- Front cover of a wall trainer; hides two moving weight stacks and reflects the user.
- Datum: floor and centreline.
- Lies on a steel frame, 18 to 2,110 mm high, with 50.8 mm uprights centred at x = ±336. Carriages run beyond x = ±400.
- M6 threads at x = ±336, heights 43.4, 554, 830, 1,064, 1,332, 1,574, 1,905 and 2,084.6; also at x = 0, lowest and highest. Each screw has a 20 mm washer under its head.
- Fingers must reach selector knobs, 34 mm across, at x = ±141, heights 118 to 614. A knob then rises up to 1,107 mm with its stack.
- A knob pushed home lies 11.8 mm behind the frame's front. Left up to 20 mm short, it must be pushed in behind the cover as it rises. Its front rim has a 30° cone, 2.5 mm deep.
- Rooms at 10 to 40 °C; users lean on it.
- 400 a year.

I choose black gloss acrylic, 8 mm thick, 710 × 2,080 mm. It reflects, weighs about 13 kg and doesn't shatter like glass. A brace across the back would stand in the knobs' way, so the thickness alone has to hold it. It is routed under its protective film.

Two round-ended windows, 68 × 590 mm, leave 17 mm for fingers on each side of a knob. Behind each window's top a 30° ramp is cut 6 mm deep, leaving 2 mm in front. A knob 20 mm short has the back of its cone 5.7 mm inside the panel, so the ramp still catches it and presses it in.

Acrylic grows more than steel, by about 0.06 mm per degree from the middle to an end screw. The 18 holes are 10 mm for M6 screws. Their 2 mm of play covers some 33 degrees either way.

CAD program (FreeCAD, mm):

```python
"""Mirror panel, drawn lying on its back, with y toward its top.

The origin is the middle of that back, on the centreline and 1,064 mm above the floor.
"""

import FreeCAD as App
import Part
from FreeCAD import Vector
from math import radians, tan

HEIGHT = 2110
TUBE_H = 50.8
FOOT_H = 18
UPRIGHT_X = 336
BASE_Z, TOP_Z, MID_Z = FOOT_H + TUBE_H / 2, HEIGHT - TUBE_H / 2, (FOOT_H + HEIGHT) / 2
PANEL_W, PANEL_H, PANEL_R = 710, 2080, 12
PANEL_T = 8  # stiff enough without a brace, which would cross the selector knobs' way
PANEL_HOLE = 10  # the screws are done up lightly, 0.5 N m, so that the acrylic can grow in its holes
WINDOW_W, WINDOW_H, WINDOW_Z = 68, 590, 371
RAMP, RAMP_DEPTH = 30, 6
SCREW_ROWS = (554, 830, MID_Z, 1332, 1574, 1905)
STACK_X = 141
RAMPS = [(side * STACK_X, WINDOW_Z + (WINDOW_H - WINDOW_W) / 2 - MID_Z) for side in (-1, 1)]
RAMP_R = WINDOW_W / 2 + RAMP_DEPTH / tan(radians(RAMP))
PANEL_SCREWS = [(x, z) for x in (-UPRIGHT_X, UPRIGHT_X) for z in (BASE_Z, *SCREW_ROWS, TOP_Z)] + [(0, BASE_Z), (0, TOP_Z)]


def window(x, y):
    """An upright slot through the panel, centred on x, y."""
    r = WINDOW_W / 2
    h = (WINDOW_H - WINDOW_W) / 2
    a, b = Vector(x + r, y - h, 0), Vector(x + r, y + h, 0)
    c, d = Vector(x - r, y + h, 0), Vector(x - r, y - h, 0)
    outline = Part.Wire([
        Part.LineSegment(a, b).toShape(),
        Part.Arc(b, Vector(x, y + h + r, 0), c).toShape(),
        Part.LineSegment(c, d).toShape(),
        Part.Arc(d, Vector(x, y - h - r, 0), a).toShape(),
    ])
    return Part.Face(outline).extrude(Vector(0, 0, PANEL_T))


piece = Part.makeBox(PANEL_W, PANEL_H, PANEL_T, Vector(-PANEL_W / 2, -PANEL_H / 2, 0))
piece = piece.makeFillet(PANEL_R, [e for e in piece.Edges if e.BoundBox.ZLength > PANEL_T / 2])
piece = piece.cut([window(side * STACK_X, WINDOW_Z - MID_Z) for side in (-1, 1)])
piece = piece.cut([Part.makeCylinder(PANEL_HOLE / 2, PANEL_T, Vector(x, z - MID_Z, 0)) for x, z in PANEL_SCREWS])

# the ramps sink in from the panel's back
ramps = []
for x, y in RAMPS:
    cone = Part.makeCone(RAMP_R, 0, RAMP_R * tan(radians(RAMP)), Vector(x, y, 0))
    # the cone's seam lies in the open window, so that each ramp is one face
    cone.rotate(Vector(x, y, 0), Vector(0, 0, 1), -90)
    ramps.append(cone)

result = piece.cut(ramps)
Part.show(result)
```
